The rear half of a round floor robot needs a side wall and shoulder. Datum: the robot's centre on the floor, x to the tail, y to its right.

- Outside radius: 175.5 mm at the foot (height 23), 175 at height 60, 169 at 83, 146.5 at 93.
- The chassis plate's top is at height 28, its edge at radius 172.9. Four 2.2 mm screws come up through it at radius 170.6, at −78°, −40°, 24° and 78°.
- The front bumper ends at x 10 and moves 3 mm back.
- The upper frame's rim lies under the shoulder's inner edge: its top is at height 90.2 out to radius 146.8, and falls to 89.5 at 148.6.
- Tail openings: refill nozzle, 13 mm, at y 0, height 58; infrared unit, 20 × 8, at height 72; ranging sensor, 18 × 12, at y −76, height 43; fan exhaust.
- Dust port in the left flank: x 58 to 76, height 31 to 62.
- Charging contacts 12 mm wide pass out through the foot at y ±25, height 23.5 to 24, and rise outside it.
- It meets furniture daily, and people lift the 4.4 kg robot by it.
- 200,000 a year.

A visible, knocked, thin-walled half ring with many openings is a job for injection-moulded ABS. The wall is 2.2 mm. The given outline already narrows by 0.5 mm between foot and height 60, about 0.8°, so the cavity lifts off upward without added draft.

Four round bosses carry the screws: 11 mm high, and 4.6 mm wide at the foot, where the screws enter. Solid ribs that run up into the shoulder would draw straight down, without lifters. But a rib behind a visible 2.2 mm wall should stay under 60% of it, 1.3 mm; ribs wide enough for the screws are over three times that, and would leave four upright sink marks outside. So each boss stands just over 2 mm clear of the wall, on two webs 1.3 mm thick. Four lifters, which move in by 8 mm as the shell is ejected, form the space above the bosses. Even if one boss takes the robot's whole weight, 43 N, its webs bend at 4 MPa, a tenth of what ABS bears.

This takes the screws in by 2 mm, to radius 168.6; the chassis plate's designer is asked to bring its four screw holes in by as much. The shell slides on from the tail, held 2 mm to the left until the boss at −78° has passed the foam seal behind the dust port.

The front ends start at x 13.5, which leaves the bumper its 3 mm and another 0.5.

All tail openings face straight back, so one slide pierces them together, including twelve exhaust slots of 22 × 2.6 mm in two banks. A second slide makes the dust port. Two notches 14 mm wide in the foot give each contact 1 mm on either side.

The part in build123d (millimetres):

```python
"""Rear shell."""

import math
from build123d import *

DRAFT = 0.7  # degrees, on most moulded walls
WALL = 2.2
SCREW, SMALL_SCREW = 2.9, 2.2  # tapping screws, ISO 7049
PILOT = 0.8  # pilot hole over screw diameter
GLUE = 0.12
SIDES = (-1, 1)  # the robot's left and right
PLATEAU = 11
SPOUT_Z = 69
ROBOT_R = 175.5
SKIRT = 23
SKIN = [(175, 60), (173.5, 73), (169, 83), (160, 89.5), (146.5, 93)]
LIP = 90.4
SHOULDER_SEAM = 156
BUMPER_END, BUMPER_TRAVEL = 10, 3
FLOOR = 25.5
DECK = 28
RIM_SCREW_R = 168.6  # far enough in for the bosses to stand clear of the wall
SHELL_SCREWS = (-78, -40, 24, 78)
CONTACT_Y = 25
PORT_Z = (32, 61)
PORT_ANGLE = -67.5
LINK_Z = 72
LINK = (20, 8)
BUMPER_SENSORS = [(-151, s * 22) for s in SIDES]
DROP_SENSORS = [(-11, s * 161) for s in SIDES]  # these need no opening in the shell
SEAT = 34  # height at which the rear lidar stands
SENSORS_ABOVE = {  # x, y, z of the screw, and the way that the unit lies from it
    "Optical switch": [*((x, y, 32.5, 180) for x, y in BUMPER_SENSORS), *((x, y, SEAT, -90 * s) for (x, y), s in zip(DROP_SENSORS, SIDES)), (-60, 0, SEAT, 0)],
    "Speaker": [(-54, -64, SEAT, 90)], "Water pump": [(80, -39, SEAT, 0)], "Rear lidar": [(134, -76, SEAT, 0)]}
ADD, CUT, KEEP, TOOL = Mode.ADD, Mode.SUBTRACT, Mode.INTERSECT, Mode.PRIVATE


def polar(r, angle, at=(0, 0)):
    return at[0] + r * math.cos(math.radians(angle)), at[1] + r * math.sin(math.radians(angle))


def outline(*corners):
    """A polygon; a third number rounds its corner."""
    spots, ends, edges = [Vector(c[0], c[1]) for c in corners], [], []
    for k, corner in enumerate(corners):
        here, r = spots[k], corner[2] if len(corner) > 2 else 0
        back, on = (spots[k - 1] - here).normalized(), (spots[(k + 1) % len(spots)] - here).normalized()
        half = math.radians(back.get_angle(on)) / 2
        ends.append((here + back * (r / math.tan(half)), here + (back + on).normalized() * (r / math.sin(half) - r), here + on * (r / math.tan(half))) if r else (here, None, here))
    for k, (start, middle, end) in enumerate(ends):
        if (ends[k - 1][2] - start).length > 1e-6:
            edges.append(Edge.make_line(ends[k - 1][2], start))
        if middle is not None:
            edges.append(Edge.make_three_point_arc(start, middle, end))
    return Face(Wire(edges))


def rect(x0, x1, y0, y1, r=0):
    return outline((x0, y0, r), (x1, y0, r), (x1, y1, r), (x0, y1, r))


def disc(d, at=(0, 0)):
    return Pos(*at) * Face(Wire.make_circle(d / 2))


def discs(d, points):
    return [disc(d, at) for at in points]


def prism(sketch, z0, z1, mode=ADD, draft=DRAFT, plane=Plane.XY):
    """Extrudes a sketch, or a list of them, from z0 to z1; it narrows on the way by its draft."""
    way = plane.z_dir * math.copysign(1, z1 - z0)
    faces = [plane.offset(z0) * face for one in (sketch if isinstance(sketch, list) else [sketch]) for face in one.faces()]
    if not draft:
        return extrude(faces, abs(z1 - z0), way, mode=mode)
    solids = [extrude(face, abs(z1 - z0), way, mode=TOOL).solid() for face in faces]
    solids = [s.draft([f for f in s.faces() if abs(f.normal_at().dot(way)) < 0.5], Plane(plane.offset(z0).origin, z_dir=way), draft) for s in solids]
    return Part(solids) if mode == TOOL else add(solids, mode=mode)


def block(sketch, z0, z1, mode=ADD):
    return prism(sketch, z0, z1, mode, 0)


def along(sketch, x0, x1, mode=ADD, draft=0):
    """Extrudes a sketch of (y, z) along x."""
    return prism(sketch, x0, x1, mode, draft, Plane.YZ)


def across(sketch, y0, y1, mode=ADD, draft=0):
    """Extrudes a sketch of (x, z) along y."""
    return prism(sketch, -y0, -y1, mode, draft, Plane.XZ)


def pilots(points, mouth, floor, screw=SCREW):
    block(discs(PILOT * screw, points), mouth, floor, CUT)


PORT_AT = polar(ROBOT_R, PORT_ANGLE)


def hull(inset=0.0):
    """The robot's round body, or what lies `inset` inside it."""
    turns = [math.radians(a) for a in (0.8, 12, 37, 66, 82)]
    side = [(r - inset * math.cos(t), z - inset * math.sin(t)) for (r, z), t in zip(SKIN, turns)]
    foot, top = (ROBOT_R - inset, SKIRT - inset), side[-1][1]
    edges = Wire.make_polygon([side[-1], (0, top), (0, foot[1]), foot, side[0]], close=False).edges()
    return revolve(Plane.XZ.rotated((0, 0, 86)) * Face(Wire([*edges, Edge.make_spline(side, [(-0.014, 1), (-1, 0.14)])])), Axis.Z, mode=TOOL)  # it closes in the gap behind the bumper


def hull_half(x, way):
    """What lies before (way -1) or behind (way 1) the joint at x."""
    return across(outline((x, 15), (x + way * 1.2, 100), (way * 200, 100), (way * 200, 15)), -200, 200, TOOL)


def rim_screws(angles):
    return [polar(RIM_SCREW_R, a) for a in angles]


def hoop(x, way, angles, foot):
    """Half of the side wall and shoulder, with short screw bosses that stand clear of the wall."""
    with BuildPart() as half:
        add(hull())
        add(hull(WALL) & block(rect(-200, 200, -200, 200), 0, LIP, TOOL), mode=CUT)
        block(disc(2 * SKIN[-1][0] + 0.4), 80, 100, CUT)
        add(block(disc(2 * SHOULDER_SEAM + 1) - disc(2 * SHOULDER_SEAM - 1), 85, 100, TOOL) - hull(0.35), mode=CUT)  # a groove round the shoulder, 1 wide and 0.35 deep
        add(hull_half(x, way), mode=KEEP)
        top = foot + 11  # lifters form the space above
        webs = [Rot(Z=a) * rect(RIM_SCREW_R, 180, y, y + 1.3) for a in angles for y in (-2.3, 1)]  # under 60% of the wall, against sink marks
        add(prism(webs, top, foot, TOOL, 0.55) & hull(WALL / 2))
        prism(discs(4.8, rim_screws(angles)), top, foot, draft=0.55)  # 4.6 at the foot
        pilots(rim_screws(angles), foot, foot + 9, SMALL_SCREW)
    return half.part


REAR_LIDAR_EYE = (SENSORS_ABOVE["Rear lidar"][0][1], SEAT + 9)


def rear_openings():
    """Exhaust slots, the refill port, the infrared link and the rear lidar's eye."""
    slots = [rect(s * 42, s * 64, z, z + 2.6, 1.2) for s in SIDES for z in range(35, 62, 5)]
    return [*slots, disc(13, (0, SPOUT_Z - PLATEAU)), Pos(0, LINK_Z) * link_section(GLUE / 2), Pos(*REAR_LIDAR_EYE) * rect(-9, 9, -6, 6, 2)]


def link_section(grow=0.0):
    return rect(-LINK[0] / 2 - grow, LINK[0] / 2 + grow, -LINK[1] / 2 - grow, LINK[1] / 2 + grow, 3 + grow)


def flank_port():
    """The dock empties the bin through this."""
    return rect(PORT_AT[0] - 9.5, PORT_AT[0] + 8.5, PORT_Z[0] - 1, PORT_Z[1] + 1, 2)


with BuildPart() as shell:
    add(hoop(BUMPER_END + BUMPER_TRAVEL + 0.5, 1, SHELL_SCREWS, DECK))
    along(rear_openings(), 140, 180, CUT)
    across(flank_port(), -150, -180, CUT)
    block([rect(165, 180, s * CONTACT_Y - 7, s * CONTACT_Y + 7) for s in SIDES], 20, FLOOR + 1, CUT)

result = shell.part
```
